An angle sensor reads a 6 × 2 mm disc magnet that must turn with a servo's output shaft, its outer face 2.65 mm beyond the shaft's end. The shaft is 4 mm thick there and tapped M2.5, 4.2 mm deep. It ends 0.1 mm outside a ball bearing whose inner ring is 5.9 mm across and whose outer parts stand still, and it can shift inward by that 0.1 mm; a fixed 9.8 mm opening surrounds the space. The holder must not disturb the magnet's field, has to come off for service with a small spanner, and is needed 5,000 times a year.

Steel would draw the field away from the sensor, so the holder is brass C360. It is turned from hexagon bar, 7 mm across flats: the bar already has the spanner flats, and its 8.1 mm corners turn freely in the 9.8 mm opening.

The magnet is glued into a cup of 6.05 mm, 2 mm deep, so its face lies flush with the rim. At the flats the wall is 0.48 mm.

The hexagon is wider than the bearing's inner ring and would rub on the standing parts. A hub of 4.6 mm therefore rises 0.15 mm above it and seats on the shaft's end. If the shaft shifts, the hub can touch only the inner ring.

The M2.5 stud is 3.6 mm long. Its first 0.8 mm is a neck of 1.9 mm, so the thread ends clear of the hub and the hub can seat fully.

The part in build123d (millimetres):

```python
"""Magnet holder. A hexagon cup on an M2.5 stud; the magnet's face is at z = 0."""

import math
from build123d import *

M25 = 2.5
BREAK = 0.1  # chamfer at the cup's mouth
LEAD_IN = 0.3
TAIL_LEVEL = -3.8
MAGNET_D, MAGNET_H, MAGNET_LEVEL = 6, 2, -6.45  # 0.7 from the encoder chip
CUP_FLATS, CUP_HIGH, HUB_D, GLUE = 7, 2.5, 4.6, 0.05
STUD_LONG, STUD_NECK, STUD_NECK_D = 3.6, 0.8, 1.9
STANDING = (Align.CENTER, Align.CENTER, Align.MIN)


def hole(d, start, end, thread=0, size=0, mouth=0):
    """A hole from one level to another, with a thread of that size and length, and a chamfer at its mouth."""
    way, first = math.copysign(1, end - start), (size or d) / 2
    points = [(0, 0), (first + mouth, 0)] + [(first, mouth)] * bool(mouth) + [(first, thread), (d / 2, thread)] * bool(thread)
    points += [(d / 2, abs(end - start)), (0, abs(end - start))]
    with BuildPart() as room:
        revolve(section([(r, start + way * z) for r, z in points]), Axis.Z)
    return room.part


def section(points):
    """Half of a turned piece's section, from (radius, z) points."""
    with BuildSketch(Plane.XZ) as half:
        with BuildLine():
            Polyline(*points, close=True)
        make_face()
    return half.sketch


HOLDER_SEAT = TAIL_LEVEL - MAGNET_LEVEL

with BuildPart() as holder:
    with BuildSketch():
        RegularPolygon(CUP_FLATS / 2, 6, major_radius=False)
    extrude(amount=CUP_HIGH)
    Cylinder(HUB_D / 2, HOLDER_SEAT, align=STANDING)
    Cylinder(STUD_NECK_D / 2, HOLDER_SEAT + STUD_NECK, align=STANDING)
    with Locations((0, 0, HOLDER_SEAT + STUD_NECK)):
        Cylinder(M25 / 2, STUD_LONG - STUD_NECK, align=STANDING)
    chamfer(holder.edges().group_by(Axis.Z)[-1], LEAD_IN)
    add(hole(MAGNET_D + GLUE, 0, MAGNET_H, mouth=BREAK), mode=Mode.SUBTRACT)

result = holder.part
```
